Two leaves, one at each end, carry the vibrating tiers of a small feeder on its fixed base and keep the shake out of it. Each is clamped at both ends by two M4 bolts 17 mm apart. With the lower bolt row as datum, the upper row lies 22.8 mm along the leaf, and both clamps are 32 mm wide and 9 mm high. The base leaves 34 mm of width. Together the leaves carry 1.6 kg, which swings ±0.16 mm across them at about 135 Hz and up to ±0.83 mm in a knock. No more than 30 N may reach the base in normal running. The feeder works two shifts in a dry hall. Yearly need: 400.

The leaf bends in an S over the 13.8 mm between its clamps, so thickness decides nearly everything. At 32 mm wide and 0.3 mm thick, two leaves give 2 × 205 000 × 32 × 0.3³ / 13.8³ = 135 N/mm. Then 1.6 kg rings at about 46 Hz, well under the 135 Hz drive, and ±0.16 mm passes 22 N. At 0.5 mm the stiffness would be 4.6 times as high, and 100 N would pass.

In normal running the stress is 3 × 205 000 × 0.3 × 0.16 / 13.8² = 155 MPa. A knock to 0.83 mm brings about 800 MPa, which needs hardened spring steel.

The leaf is laser-cut from hardened strip, 31.8 mm long with 1 mm corners. Tumbling rounds the cut edges, where fatigue cracks would start. The 4.5 mm holes leave the bolts free, and the clamps hold by friction. Blackening adds almost no thickness.

The model, in build123d:

```python
"""Isolation leaf 100."""

from dataclasses import dataclass
from math import cos, radians, sin, tan
from build123d import *

CLEARANCE = {3: 3.4, 4: 4.5, 5: 5.5, 6: 6.6, 8: 9}
LEAN = 15  # of the leaves, from upright
SLOPE, COS, SIN = tan(radians(LEAN)), cos(radians(LEAN)), sin(radians(LEAN))
LIMIT_PLAY = 0.8
AIR_GAP = 0.8
GAP_TRAVEL = 1  # each way, of the mount screws in their slots
NOTCH_PLAY = 1  # each side of a leaf in the base
TOP_X = 3  # middle of the top plate's rail screws
MOUNT_FACE = 18  # where the magnet's foot bears
MOUNT_SCREW_X = 24
BRACKET_T = 8  # the armature bracket's thickness
FLUX_GROOVE = (12, 4)  # width and depth, across the counterweight bar under the armature
PLATE_CORNER = 1
COIL_SETBACK = (0.5, 1)  # behind the poles, clear of the feeler gauge, and ahead of the core's yoke
COIL_SOLE = 1.5
CLIP_BORE = 4  # the P-clip squeezes the sheath by a fifth
CLIP_T = 1.2
LUG_REACH = 14
LUG_D = 4.2
BOND_BEND = 9
BOND_RUN = LUG_REACH + BOND_BEND  # from a lug's screw to where its wire stands upright
COUNTER_BOND = (-26, -4)  # the screw under the counterweight bar
TOP_BOND = (4.5, 8.5)  # the screw on the armature bracket: its y, and how far it lies under the magnet's axis
BOND_TURNS = (35, 215)  # of the two lugs under the base


@dataclass(frozen=True)
class Drive:
    """A size of drive. Its origin is the middle of the base plate's top; the leaf itself is drawn flat, from the middle of its lower bolt row."""
    size: int
    height: float
    base_l: float
    base_w: float
    base_t: float  # the counterweight bar is as thick
    level_pitch: tuple
    level_screw: tuple  # screws are (thread, length)
    limit_screw: tuple
    earth_x: float  # of the host's earth screw
    top_l: float
    top_w: float
    top_t: float
    shoulder: float  # from the left upper bolt row, along the seat, to the top plate's nose
    rail_xs: tuple  # screw rows, from their middle
    rail_y: float
    rail_h: float
    rail_screw: tuple
    rail_entry: float  # of that screw in the top plate
    rail_thread: float
    rail_pin_xs: tuple
    span: float  # between the spring seats
    lean_x: float  # middle of that span at z = 0
    bar_z: float
    upper_z: float  # upper bolt row
    side_z: tuple
    side_t: float
    side_pitch: float
    side_screw: tuple
    side_thread: float
    window: tuple  # over the air gap: width, height, z
    lead_x: float  # of the bush
    lead_z: float
    outlet_y: float  # at which the lead leaves the coil
    clip_at: tuple  # the coil's screw that holds the clip
    clip_turn: float  # the way that the clip's legs point
    leaf_w: float
    leaf_t: float
    shim_t: float  # isolation leaves and spacers
    clamp_h: float
    clamp_t: float
    bolt_pitch: float
    pack_bolt: tuple
    base_bolt: tuple
    bolt_thread: float
    block_h: float  # the top plate's two spring seats
    block_l: float  # of the right one
    armature_t: float
    armature_w: float
    armature_pitch: float
    armature_screw: tuple
    axis_z: float  # of the magnet
    core: tuple  # E core: height, depth, stack
    core_leg: float
    core_window: tuple  # depth, height
    coil_bolt: tuple  # two come up through the counterweight bar, and draw the coil's body down on it
    coil_bolt_at: tuple  # of one; the other is its mirror image
    foot: tuple  # the magnet's: thickness, width, height
    foot_pitch: float
    foot_screw: tuple
    mount_l: float
    mount_h: float
    mount_z: float
    mount_pitch: float
    mount_screw: tuple
    mount_thread: float
    hertz: float  # pulls a second, nominal
    amps: float
    turns: int
    pull: float  # newtons at the peak
    grams: tuple  # core, coil, armature
    payload: float  # kg of parts on the rail

    def middle(self, z):
        return self.lean_x + z * SLOPE

    def seat_x(self, end, z):
        return self.middle(z) + end * self.span / 2

    def seat(self, end, z):
        """The spring seat at height z, at the left (-1) or right (1) end: x across the drive, z out of the face."""
        return Plane((self.seat_x(end, z), 0, z), x_dir=(0, end, 0), z_dir=(end * COS, 0, -end * SIN))

    def slanted(self, z0, z1):
        """Side view of what reaches from seat to seat between two heights."""
        return [(self.seat_x(end, z), z) for end, z in ((-1, z0), (1, z0), (1, z1), (-1, z1))]

    lower_z = property(lambda d: -d.base_t / 2)
    top_z = property(lambda d: d.height - d.base_t)
    under_z = property(lambda d: d.top_z - d.top_t)
    block_z = property(lambda d: d.under_z - d.block_h)
    notch_w = property(lambda d: d.leaf_w + 2 * NOTCH_PLAY)
    pole_x = property(lambda d: MOUNT_FACE - d.foot[0] - d.core[1])
    bracket_x = property(lambda d: d.pole_x - AIR_GAP - d.armature_t)
    block_x = property(lambda d: d.seat_x(1, d.upper_z) - d.block_l)
    leg_x = property(lambda d: d.bracket_x - BRACKET_T)
    bar_top = property(lambda d: d.bar_z + d.base_t / 2)
    sole_z = property(lambda d: d.bar_top + COIL_SOLE)
    coil_x = property(lambda d: d.pole_x + COIL_SETBACK[0])
    coil_end = property(lambda d: d.pole_x + d.core_window[0] - COIL_SETBACK[1])
    coil_holes = property(lambda d: [(d.coil_bolt_at[0], side * d.coil_bolt_at[1]) for side in (-1, 1)])
    mount_back = property(lambda d: MOUNT_FACE + d.mount_l)
    outlet = property(lambda d: (d.outlet_y, d.sole_z + CLIP_T + CLIP_BORE / 2))
    groove_x = property(lambda d: d.bracket_x + d.armature_t / 2)
    grooved = property(lambda d: d.axis_z - d.core[0] / 2 - d.bar_top < FLUX_GROOVE[1])
    bracket_holes = property(lambda d: [(d.bracket_x - BRACKET_T / 2, y) for y in pair(d.armature_pitch)])
    rail_holes = property(lambda d: [(TOP_X + x, y) for x in d.rail_xs for y in (-d.rail_y, d.rail_y)])
    side_holes = property(lambda d: [(d.middle(d.bar_z) + k * d.side_pitch, d.bar_z) for k in (-1, 0, 1)])
    mount_holes = property(lambda d: [(MOUNT_SCREW_X, d.mount_z + z) for z in pair(d.mount_pitch)])
    rail_pins = property(lambda d: [(x, 0) for x in d.rail_pin_xs])
    top_bond = property(lambda d: (TOP_BOND[0], d.axis_z - TOP_BOND[1]))
    drops = property(lambda d: [(COUNTER_BOND[0] + BOND_RUN, COUNTER_BOND[1]), (d.leg_x - LUG_D / 2, TOP_BOND[0])])  # where the bonding wires pass the base
    bond_holes = property(lambda d: [(x - BOND_RUN * cos(radians(turn)), y - BOND_RUN * sin(radians(turn))) for (x, y), turn in zip(d.drops, BOND_TURNS)])
    limit_hole = property(lambda d: d.limit_screw[0] + 2 * LIMIT_PLAY)
    nose_x = property(lambda d: d.seat_x(1, d.top_z) - d.top_l)
    shoulder_z = property(lambda d: d.upper_z + d.shoulder * COS)
    window_at = property(lambda d: (d.pole_x - AIR_GAP / 2, d.window[2]))
    mount_slot = property(lambda d: (d.mount_screw[0] + 2 * GAP_TRAVEL, CLEARANCE[d.mount_screw[0]]))


SMALL = Drive(
    size=100, height=70, base_l=104, base_w=55, base_t=10, level_pitch=(90, 43), level_screw=(5, 70),
    top_l=96, top_w=34, top_t=5, shoulder=5, rail_xs=(-32.5, -25.5, 32.5), rail_y=10.5, rail_h=8, rail_screw=(3, 12),
    span=80, lean_x=-4, bar_z=17, upper_z=47,
    side_z=(8, 53), side_t=6, side_pitch=28, side_screw=(4, 10), side_thread=6.5, window=(6, 14, 36), lead_x=34.5, lead_z=27,
    leaf_w=32, clamp_h=9, clamp_t=4, bolt_pitch=17, pack_bolt=(4, 12), base_bolt=(4, 10),
    leaf_t=0.5, shim_t=0.3, bolt_thread=8.5, limit_screw=(6, 25),  # resonance at 139 to 149 Hz, by the rail's mass; driven 4% under it
    rail_entry=4.5, rail_thread=5.5, rail_pin_xs=(-35, 28), earth_x=20,
    block_h=13, block_l=16,  # upper spring seats
    armature_t=5, armature_w=20, armature_pitch=11, armature_screw=(3, 12),  # armature
    axis_z=39, core=(30, 20, 16), core_leg=7, core_window=(16.5, 8), foot=(4, 31, 12), foot_pitch=25, foot_screw=(3, 12),  # magnet
    coil_bolt=(3, 14), coil_bolt_at=(6, 12),  # its coil
    mount_l=12, mount_h=22, mount_z=40.5, mount_pitch=15, mount_screw=(4, 12), mount_thread=7,  # its mount
    outlet_y=-12.5, clip_at=(24.5, 7.5), clip_turn=180,  # the lead's way
    hertz=140, amps=0.05, turns=6400, pull=15, grams=(52, 40, 23), payload=0.05)  # ratings


def pair(pitch):
    return (-pitch / 2, pitch / 2)


def across(pitch):
    return [(x, 0) for x in pair(pitch)]


def bolted_strip(d, rise, thickness):
    """A strip with a row of two bolt holes at the origin and, if it rises as a leaf does, another so much higher in the drive."""
    reach = rise / COS
    with BuildPart() as strip:
        with BuildSketch():
            with Locations((0, reach / 2)):
                RectangleRounded(d.leaf_w, reach + d.clamp_h, PLATE_CORNER)
            with Locations(*((0, y) for y in {0, reach})), Locations(*across(d.bolt_pitch)):
                Circle(CLEARANCE[d.pack_bolt[0]] / 2, mode=Mode.SUBTRACT)
        extrude(amount=thickness)
    return strip.part


d = SMALL

result = bolted_strip(d, d.bar_z - d.lower_z, d.shim_t)
```
